Needed: 2,000 a year of a part that keeps a torsion spring's coils off the ear beside them, on the pivot of a saw's swinging frame.
- Datum: the ear's inner face. A shaft of 15.95 mm diameter passes through it.
- The coils surround the shaft, 18 mm inside and 28 mm outside, of 5 mm round wire. Their end lies 4.1 mm from the datum.
- The coils grow up to 0.8 mm longer as the spring winds. At their other end they have 0.5 mm of free room.
- The part must stay round the shaft and not enter the coils.
- It carries only the light side push of the coils. The spring turns through less than a quarter turn.
- Indoors, lightly oiled.

This is a spacer under almost no load, so I saw it from drawn steel tube and leave the tube's surfaces as they are.

Tube of 20 mm with a 1.8 mm wall has a bore of 16.4 mm, which slips over the 15.95 mm shaft. Its outside is larger than the coils' 18 mm bore, so the last coil rests on its end and cannot ride over it.

The length is 3.5 mm. Of the 4.1 mm at this end, 0.6 mm stays free, and with 0.5 mm at the other end the coils have 1.1 mm in which to grow by 0.8 mm. A full-length collar would leave only 0.5 mm, less than the spring's growth. The piece is tumbled to take off the saw's burr, then blackened against rust.

CAD program (build123d, mm):

```python
"""Pivot collar. The origin is the middle of its end at the coils, not the ear's face, and z points to the ear. Of COLLAR_Y only the difference, the length, counts here."""

from build123d import *

Y = Vector(0, 1, 0)
Z = Vector(0, 0, 1)
CUT = Mode.SUBTRACT
SLEEVE_D = 20
SLEEVE_WALL = 1.8
COLLAR_Y = (145, 148.5)


def aim(at, way, across=None):
    """The place at a point whose z axis points along way."""
    way = Vector(way).normalized()
    return Plane(at, across or (Y.cross(way) if abs(way.Y) < 0.9 else way.cross(Z) * way.Y), way).location


def boss(d, at, way, length, mode=Mode.ADD, on=Location(), tip=None):
    with Locations(on * aim(at, way)):
        if tip is None:
            Cylinder(d / 2, length, align=(Align.CENTER, Align.CENTER, Align.MIN), mode=mode)
        else:
            Cone(d / 2, tip / 2, length, align=(Align.CENTER, Align.CENTER, Align.MIN), mode=mode)


def bore(d, at, way, depth, on=Location(), tip=None):
    boss(d, at, way, depth, CUT, on, tip)


inside = SLEEVE_D - 2 * SLEEVE_WALL
outside = SLEEVE_D
length = COLLAR_Y[1] - COLLAR_Y[0]

with BuildPart() as ring:
    boss(outside, (0, 0, 0), Z, length)
    bore(inside, (0, 0, 0), Z, length)

result = ring.part
```
